A drone's liquid tank rests on two lower rails, which hang from the structure above at each end. I need the upright link for one such corner.

Take the lower rail's axis as datum. A block on that rail has two M3 threads 13 mm up, 5.5 mm to each side. An upper rail, 16 mm in diameter, passes through your part 120 mm up. The block on it has two M3 threads 134 mm up, again 5.5 mm to each side. Both blocks are 14 mm thick and lie flat against the link's outer face. The tank's end is 2 mm from its inner face, and the lower rail runs past underneath.

At a 10 g landing, the worst corner pulls with 160 N. It will be splashed with spray. Keep it light; 400 a year.

The link hangs one flat face from another, so a flat strip will do: 3 mm 6061-T6, laser-cut, tumbled and anodised.

Its ends are 22 mm wide, to carry the pairs of 3.4 mm holes. The upper end also has a 16.6 mm hole, which lets the rail through with 0.3 mm all round. That is the weakest place: 5.4 mm of width remains, or 16 mm², and 160 N gives 10 MPa in tension. Both blocks sit on one face, so the pull also bends the strip: in the middle of the blocks it acts 8.5 mm from the middle of the strip. If the rails took none of that, 1360 N mm on 8.1 mm³ would add 168 MPa. The total, 178 MPa, is still under the alloy's yield of 240 MPa. The lower end stops 8.5 mm above the datum, 0.5 mm clear of the lower rail.

Between the ends the strip narrows to 17 mm, and eight tapered windows turn it into a lattice. The outer members are 3 mm wide, 18 mm² together, so the lattice is no weaker than the section at the rail. The laser cuts the windows in the same pass.

The part in CadQuery (millimetres):

```python
"""Hanger. A lattice strip; Y is the height above the ground on which the drone stands, and the lower rail's axis, the datum, is at Y = 179."""

import cadquery as cq

CLEAR = {2.5: 2.9, 3: 3.4, 4: 4.5, 5: 5.5}  # clearance holes, ISO 273
CUSHION_FITTED = 2
SIDES = (-1, 1)
CRADLE_T = 3
TANK_TOP = 289
RAIL_D = 16
HIGH_RAIL_Z = TANK_TOP + CUSHION_FITTED + RAIL_D / 2
HANGER_W = 17
HANGER_END_W = 22
HANGER_BOLT_X = 5.5
HANGER_LOW_Z = 192
HANGER_HIGH_Z = 313

low, high, cell = HANGER_LOW_Z + 6, HIGH_RAIL_Z - 13, 21


def plate(width, height, y):
    return (
        cq.Workplane("XY", origin=(0, y, 0))
        .rect(width, height)
        .extrude(CRADLE_T)
    )


low_end = plate(HANGER_END_W, 10.5, HANGER_LOW_Z + 0.75).edges("|Z").fillet(2)
high_end = (
    plate(HANGER_END_W, HANGER_HIGH_Z + 6 - high, (high + HANGER_HIGH_Z + 6) / 2)
    .edges("|Z")
    .fillet(2)
)
hanger = plate(HANGER_W, high - low + 2, (low + high) / 2).union(low_end).union(high_end)

rail = cq.Workplane("XY").center(0, HIGH_RAIL_Z).circle(RAIL_D / 2 + 0.3).extrude(CRADLE_T)
bolts = (
    cq.Workplane("XY")
    .pushPoints([(s * HANGER_BOLT_X, z) for s in SIDES for z in (HANGER_LOW_Z, HANGER_HIGH_Z)])
    .circle(CLEAR[3] / 2)
    .extrude(CRADLE_T)
)
hanger = hanger.cut(rail).cut(bolts)

for k in range(4):
    y = low + 1 + cell * (k + 0.5)
    for s in SIDES:
        window = (
            cq.Workplane("XY", origin=(0, y, 0))
            .polyline([(-1.2, s * 1.2), (1.2, s * 1.2), (5.5, s * 9.3), (-5.5, s * 9.3)])
            .close()
            .extrude(CRADLE_T)
        )
        hanger = hanger.cut(window)

result = hanger
```
